This part keeps a sliding stop piece from tipping out of its slot in a robot's base. The origin is the swivel axis, at the height of the base's top; the slot lies toward −y.

- Slot in the base: 90 mm wide, centreline radius 315 mm, centre travel ±13° about −y.
- Stop piece, turned from C45 steel: round foot 89.8 mm across, just under the base's top; neck 44 mm, standing up through this part.
- A lug pushes the neck along the arc with 24.8 kN, 73 mm above the base's top. The foot then lifts with about 26 kN, shared by both sides of the neck.
- In a crash the neck bends along the arc, from about 59 kN, and needs at least 10 mm more room there. The foot then lifts with about 62 kN. As the steel hardens, the push can rise to about 136 kN and the lift to 143 kN.
- Room: x ±125, y −448 to −226 mm. The base may be drilled and tapped anywhere outside the slot.
- A sheet cover lies flat on top, held at (±110, −432) and (±110, −246).
- Yearly need: 1,000.

A flat plate does this, with an opening too narrow for the foot. I cut it by plasma from 30 mm S690QL, which is too thick for most lasers, then drill, counterbore and tap it, and paint it.

The opening is an arc 49 mm wide, so the 44 mm neck passes with 2.5 each side while the foot is held on both flanks. It runs 3° beyond the foot's travel at each end, which is 16 mm at this radius, for the neck to bend into.

Each side takes 13 kN. The round foot tips, so it bears on the opening's edge, 37.5 mm inside the line of the screws. In 20 mm S235 with M12 screws, spread at 45° over 75 mm of plate, less two 20 mm counterbores in the inner row, that would be 488 N m on 2,330 mm³, or 209 MPa. S235 yields at 225 MPa in this thickness, so such a plate would hold the lug's 24.8 kN with little to spare.

It would not hold in a crash. The neck has a plastic section of 14,200 mm³ and yields at 305 MPa, so 73 mm up it takes 59 kN to bend, and the foot lifts with 62 kN. That would put about 500 MPa on such a plate, which would yield before the neck does. As it bends, C45 hardens toward its tensile strength, some 700 MPa, so the push can reach 136 kN and the lift 143 kN.

So the plate is 30 mm S690QL, with M16 screws of class 12.9. Less two 26 mm counterbores, each side then has 2,680 N m on a plastic section of 5,180 mm³, or 518 MPa, and S690QL yields at 690 MPa. The plate's edge, 22 mm behind the inner row, pries the pull on the nearest two screws up to 193 kN together. At the end of its travel the foot bears closer to one of them, which takes about three quarters of that, some 150 kN; each can bear 152 kN, so the screws have little to spare.

Eight M16 screws, 35 mm long, stand 62 mm either side of the centreline, close to the slot, where the lift acts. Their heads are sunk 16.5 mm so that the cover lies flat. They reach 21.5 mm into the base, and I ask its designer for M16 threads 25 mm deep. Four M6 threads, 12 mm deep, hold the cover. I ask the cover's designer to raise it by 10 mm, as this plate's top is 30 mm above the base's.

CAD program (CadQuery, mm):

```python
"""Dog keeper."""

import math
import cadquery as cq

PITCH = {3: 0.5, 4: 0.7, 5: 0.8, 6: 1, 8: 1.25, 10: 1.5, 12: 1.75, 16: 2, 20: 2.5, 24: 3}
CLEARANCE = {3: 3.4, 4: 4.5, 5: 5.5, 6: 6.6, 8: 9, 10: 11, 12: 13.5, 16: 17.5, 20: 22}
COUNTERBORE = {3: 6.5, 4: 8, 5: 10, 6: 11, 8: 15, 10: 18, 12: 20, 16: 26, 20: 40}


def polar(radius, angle):
    return radius * math.cos(math.radians(angle)), radius * math.sin(math.radians(angle))


def grid(us, vs):
    return [(u, v) for u in us for v in vs]


DOG_RADIUS = 315
DOG_SWING = 13
DOG_NECK = 44
KEEPER_THICK = 30  # S690QL, with screws of class 12.9, so that in a crash the dog's neck yields first
DOG_WAY = (DOG_RADIUS, -93 - DOG_SWING, -87 + DOG_SWING, DOG_NECK + 5)
KEEPER_BOLTS = [polar(DOG_RADIUS + side * 62, turn - 90) for side in (-1, 1) for turn in (-12, -4, 4, 12)]
FRONT_COVER_BOLTS = grid((-110, 110), (-432, -246))


def arc_slot(radius, first, last, width):
    """A slot round the origin, between two angles."""
    inner, outer, middle = radius - width / 2, radius + width / 2, (first + last) / 2

    def end(angle, way):
        (x, y), (dx, dy) = polar(radius, angle), polar(width / 2, angle + 90 * way)
        return x + dx, y + dy

    return (
        cq.Workplane("XY")
        .moveTo(*polar(outer, first))
        .threePointArc(polar(outer, middle), polar(outer, last))
        .threePointArc(end(last, 1), polar(inner, last))
        .threePointArc(polar(inner, middle), polar(inner, first))
        .threePointArc(end(first, -1), polar(outer, first))
        .close()
    )


def tapped_hole(d, depth):
    """A blind tapped hole down from the origin, with its core drilled deeper."""
    core, drilled = (d - PITCH[d]) / 2, depth + 3 * PITCH[d]
    return (
        cq.Workplane("XZ")
        .polyline([(0, 0), (d / 2, 0), (d / 2, -depth), (core, -depth), (core, -drilled), (0, -drilled - 0.6 * core)])
        .close()
        .revolve(360, (0, 0, 0), (0, 1, 0))
    )


keeper = (
    cq.Workplane("XY", origin=(0, -447, 0))
    .box(248, 217, KEEPER_THICK, centered=(True, False, False))
    .edges("|Z")
    .fillet(10)
    .cut(arc_slot(*DOG_WAY).extrude(KEEPER_THICK))
)

keeper = (
    keeper.faces(">Z")
    .workplane(origin=(0, 0, 0))
    .pushPoints(KEEPER_BOLTS)
    .cboreHole(CLEARANCE[16], COUNTERBORE[16], 16.5)
)

tap = tapped_hole(6, math.ceil(12 - 2 + 1.5 * PITCH[6]))
for x, y in FRONT_COVER_BOLTS:
    keeper = keeper.cut(tap.translate((x, y, KEEPER_THICK)))

result = keeper
```
